Inside a dry scooter hull with a 180 mm bore, a 3.1 kg battery, 144 mm across, is clamped lengthwise on four M5 rods, 45° from the vertical on a 124 mm circle, and needs a stop between its end and the 10 mm spacers on the rods. The rods pass outside four flats on the battery, in 10 mm nylon sleeves as long as the battery. The battery's socket, 24 × 12 mm and 10 mm high, must stay reachable at the centre; two fuse holders of 12 × 30 mm are stuck on 46 mm either side of it, and a leak probe of 20 × 8 mm is centred 80 mm below. A plastic ring guides the edge along the hull: its recess is 171.4 mm wide and 4 mm deep, with four M3 threads on a 162 mm circle in line with the rods; three are needed a year.

Everything here meets a flat face, so a disc of 4 mm 5052 sheet is enough, laser-cut, with the guide ring's screw holes drilled afterwards.

At 171 mm it drops into the ring's recess and lies flush with its face. It stays 4.5 mm inside the hull's bore all round, so only the plastic can rub there.

A 60 mm hole in the middle passes the socket, which is 27 mm across its corners, and leaves space for plugs and fingers. The fuse holders begin 40 mm from the centre, 10 mm outside the hole's edge. The leak probe's lowest corners reach 84.6 mm, just inside the rim at 85.5 mm.

Four 5.5 mm holes take the rods. The 10 mm spacers bear round them on one face and the battery's sleeves on the other, so the clamping force passes straight through the sheet and hardly bends it. Four 3.4 mm holes at 81 mm radius hold the guide ring, with 2.8 mm of metal outside them.

CAD program (CadQuery, mm):

```python
"""Bulkhead."""

import cadquery as cq

ROD_PCD = 124
BULKHEAD_T = 4
BULKHEAD_D = 171
RUNNER_PCD = 162
CLEAR = {3: 3.4, 4: 4.5, 5: 5.5, 6: 6.6, 8: 8.4}


def pack_plate(d, screw_pcd):
    return (
        cq.Workplane("XY")
        .circle(d / 2)
        .circle(30)
        .polarArray(ROD_PCD / 2, 45, 360, 4)
        .circle(CLEAR[5] / 2)
        .polarArray(screw_pcd / 2, 45, 360, 4)
        .circle(CLEAR[3] / 2)
        .extrude(BULKHEAD_T)
    )


def make_bulkhead():
    """Behind the battery; its edge lies inside the runner."""
    return pack_plate(BULKHEAD_D, RUNNER_PCD)


result = make_bulkhead()
```
